Two flat-wound battery rolls lie face to face and must stay together while they are sleeved and slid into a can. One piece of tape goes round each end of the pair.

- Each roll is 170.1 mm long, 34.25 mm thick and 184.7 mm high, with fully round ends of R17.1. Together they are 68.5 mm thick.
- The rolls' outer skin is thin porous plastic. It must not tear or crease.
- The rolls swell a little on charge, and a can confines them.
- A close film sleeve goes on next, so any thickness added here is lost to the rolls.
- The tape stays in LiPF6 carbonate electrolyte.
- It is applied from the end, after the tabs and connectors are welded.
- 2,000,000 pieces a year.

The tape has only to hold the pair until the can confines it, so it can be thin: 0.1 mm self-adhesive polyester film, cut on a steel-rule die.

Each piece is a plain rectangle of about 118 x 100 mm. It crosses the gap between the two round ends, follows each roll's outer quarter and runs on 15 mm over each broad face. That gives 15 x 100 mm of flat grip on each roll, besides the curve.

The 100 mm width sits at mid-height on the 184.7 mm rolls and leaves about 42 mm free above and below. A wide piece spreads the pull over the soft skin better than a narrow strip would.

Nothing is folded sharply. The film bends only round the rolls' own R17.1, so it lies flat under the sleeve.

The model, in CadQuery:

```python
"""Roll tape."""

import cadquery as cq

WIDTH = 173.7
THICK = 71.7
FILM = 0.1
CAN_W = WIDTH - 4 * FILM
CAN_T = THICK - 2 * FILM
WALL = 0.8  # the can's wall
PLAY = 0.5
CORE_W = CAN_W - 2 * (WALL + PLAY + 2 * FILM)
CORE_T = CAN_T - 2 * (WALL + PLAY + FILM)
TAPE_W, TAPE_REACH = 100, 15
ROLL_R = (CORE_T - 2 * FILM) / 4
FLAT = CORE_W - 2 * (FILM + ROLL_R)  # the straight run between the round ends


def roll_end(skin):
    r = ROLL_R + skin
    return (
        cq.Workplane("XY", origin=(FLAT / 2 - TAPE_REACH, 0, 0))
        .box(TAPE_REACH + r, 2 * (ROLL_R + r), TAPE_W, centered=(False, True, True))
        .edges("|Z and >X")
        .fillet(r)
    )


result = roll_end(FILM).cut(roll_end(0))
```
